A locking pawl on a hand truck has to snap shut by itself, and this spring closes it by pressing on a 6 mm handle bar that runs parallel to the pawl's 6 mm pivot pin, 42 mm from it. The spring has 9.2 mm of the pin's length, from the pawl's inner face inward; its other end can anchor in a 3 mm hole in a fixed 3 mm plate, whose near face is 4.5 mm to the other side of that pawl face, with the hole 10.8 mm from the pin and 152 degrees round it from the shut bar. The bar lifts through 28 degrees and should feel 1 to 3 N. Rain reaches it, and 3,000 are needed a year.

A torsion spring on the pivot pin needs no extra mounting. I coil it from 1 mm stainless 301 wire, which needs no plating.

Six coils of 8.4 mm mean diameter leave 7.4 mm inside, so they stay free on the 6 mm pin when they wind up. At a pitch of 1.2 mm they fit the space beside the pawl.

The rate is about 0.9 N mm a degree. Coiled 60 degrees further open than it sits, the spring presses the bar, 41 mm along its leg, with about 1.3 N; lifted 28 degrees more, with 1.9 N. The wire then sees about 800 MPa, which hard spring wire stands.

The straight leg is 48 mm long and so overruns the bar by some 7 mm. At the other end, a 10 mm arm turns into a 9 mm tip along the pin, long enough to pass the pawl and go through the plate.

The part in CadQuery (millimetres):

```python
"""Keeper spring, for the locking pawl. Drawn as it sits with the bar shut; coil it with the leg 60 degrees further toward the bar.
Z runs along the pivot pin toward the pawl, whose inner face is at Z 8.2. The leg presses the handle bar, the tip stands in the fixed plate's hole"""

from math import cos, radians, sin
import cadquery as cq

KEEPER_WIRE, KEEPER_COIL, KEEPER_COILS, KEEPER_PITCH, KEEPER_LEG, KEEPER_REACH, KEEPER_TIP = 1, 4.2, 6, 1.2, 48, 10, 9  # the coil is given by its mean radius


def polar(radius, angle):
    return radius * cos(radians(angle)), radius * sin(radians(angle))


def make_torsion_spring(wire, radius, coils, pitch, leg, arm, tip):
    """A straight leg, the coils, and an arm whose tip is bent along their axis."""
    coil = cq.Wire.makeHelix(pitch, coils * pitch, radius, lefthand=True).Edges()[0]
    start, end = coil.startPoint(), coil.endPoint()
    bend = 2 * wire
    along = cq.Vector(*polar(1, -90 - 360 * coils))
    up = cq.Vector(0, 0, 1)
    corner = end + along * arm
    bend_start, bend_end = corner - along * bend, corner + up * bend
    path = cq.Wire.assembleEdges(
        [
            cq.Edge.makeLine(cq.Vector(radius, leg, 0), start),
            coil,
            cq.Edge.makeLine(end, bend_start),
            cq.Edge.makeTangentArc(bend_start, along, bend_end),
            cq.Edge.makeLine(bend_end, corner + up * tip),
        ]
    )
    return (
        cq.Workplane("XZ", origin=(radius, leg, 0))
        .circle(wire / 2)
        .sweep(cq.Workplane(obj=path), transition="transformed")
    )


KEEPER_SPRING = KEEPER_WIRE, KEEPER_COIL, KEEPER_COILS, KEEPER_PITCH, KEEPER_LEG, KEEPER_REACH, KEEPER_TIP

result = make_torsion_spring(*KEEPER_SPRING)
```
